- Holds the far ends of six capacitor cells and carries the circuit board they are soldered to. Two such tiers stand in one sealed vehicle unit, one on its floor and one, inverted, under its lid.
- Datum: centre of the board's face on the cells' side; distances run away from the board.
- Cells: 35 mm across, 58 to 62 mm long, starting at 0.5 mm, centred at x = 0 and ±41.2, y = ±24. They must not be squeezed lengthwise, and the vents in their far ends must stay free.
- Board: 2 mm thick, with 4.5 mm holes at x = ±20.6, y = ±44. M4 x 12 screws with 9 mm washers come from the far side into standoffs behind it.
- Housing: at the same four places, pegs 10.4 mm across, tapering to 10.2, enter up to 7.8 mm from a seat at 65 mm and are bonded. Ribs leave 125 x 105 mm.
- Shock: 137 N sideways. Self-extinguishing, V-0.
- 6,000 a year.

One moulding in flame-retardant ABS does both jobs and serves both tiers, so a single two-plate mould is enough.

Four posts 63 mm high set the distance to the board. A 62 mm cell then ends 0.5 mm above the cup's floor, so no cell is squeezed. The cups are 9 mm high: a 58 mm cell still enters 4.5 mm. Their bore opens from 35.1 mm with 1° of draft, which leaves a thin gap for silicone, and 28 mm openings free the vents.

The posts are hollow. Their bore starts at 10.7 mm, to take the peg with its adhesive, and narrows by draft to 9.6 mm at the far end, where the 9 mm washer still passes. A 2 mm floor there takes the screw.

The posts stand in the gaps between cups. Each takes 137 / 4 = 34 N; as a cantilever 63 mm long, with 13.8 mm outside at its foot, it sees about 13 MPa.

The back is 124 x 104 mm, 0.5 mm from the ribs, with a chamfer to lead it in.

The model, in build123d:

```python
"""Cell spacer. A tray of six cups, with four posts that carry the board; z = 0 on the cups' floor."""

from build123d import *

DRAFT = 0.5
UP = (Align.CENTER, Align.CENTER, Align.MIN)
SIDES = (1, -1)  # along y: plus, then minus
ROOT_R = 0.5
CELL_PITCH = 41.2
ROW_Y = 24
STRING = [(s * n * CELL_PITCH, s * ROW_Y, 90 - 90 * s) for s in SIDES for n in (1, 0, -1)]  # from plus to minus
M4_CLEAR = 4.5
STANDOFF_Y = 44
STANDOFF_XY = [(a * CELL_PITCH / 2, b * STANDOFF_Y) for a in SIDES for b in SIDES]
SPACER_W, SPACER_L, SPACER_T, SPACER_R, SPACER_CHAMFER = 124, 104, 2, 4, 0.8
CUP_BORE = 35.1  # at the floor; with its draft it is a cell holder's 0.2 to 0.4 over the sleeve
CUP_WALL, CUP_H, CUP_R, CUP_VENT_D = 1.5, 9, 0.4, 28
POST_H = 63  # the posts set the pack's height, for cells 58 to 62 long
POST_D, WELL_D, WELL_FLOOR = 13.8, 10.7, 2


def places(rows):
    return [Location((x, y, 0), (0, 0, angle)) for x, y, angle in rows]


def wells():
    """The bores of a spacer's posts, open at its back for screw and peg."""
    with BuildPart() as bores:
        with BuildSketch(Plane.XY.offset(-SPACER_T)):
            with Locations(STANDOFF_XY):
                Circle(WELL_D / 2)
        extrude(amount=SPACER_T + POST_H - WELL_FLOOR, taper=DRAFT)
        with Locations(STANDOFF_XY):
            Cylinder(M4_CLEAR / 2, POST_H, align=UP)
    return bores.part


with BuildPart() as spacer:
    with BuildSketch():
        RectangleRounded(SPACER_W, SPACER_L, SPACER_R)
    extrude(amount=-SPACER_T)
    chamfer(spacer.edges().group_by(Axis.Z)[0], SPACER_CHAMFER)  # leads in between the ribs
    with BuildSketch():
        with Locations(places(STRING)):
            Circle(CUP_BORE / 2 + CUP_WALL)
            Circle(CUP_BORE / 2, mode=Mode.SUBTRACT)
    extrude(amount=CUP_H, taper=2 * DRAFT)
    fillet(spacer.edges(Select.LAST).group_by(Axis.Z)[0], CUP_R)
    with BuildSketch(Plane.XY.offset(CUP_H)):  # leads the cells in
        with Locations(places(STRING)):
            Circle((CUP_BORE + CUP_WALL) / 2)
    extrude(amount=-CUP_WALL, taper=30, mode=Mode.SUBTRACT)
    with BuildSketch():
        with Locations(STANDOFF_XY):
            Circle(POST_D / 2)
    extrude(amount=POST_H, taper=DRAFT)
    fillet(spacer.edges(Select.LAST).group_by(Axis.Z)[0], ROOT_R)
    add(wells(), mode=Mode.SUBTRACT)
    with Locations(places(STRING)):  # the cells' vents stay free
        Hole(CUP_VENT_D / 2)

result = spacer.part
```
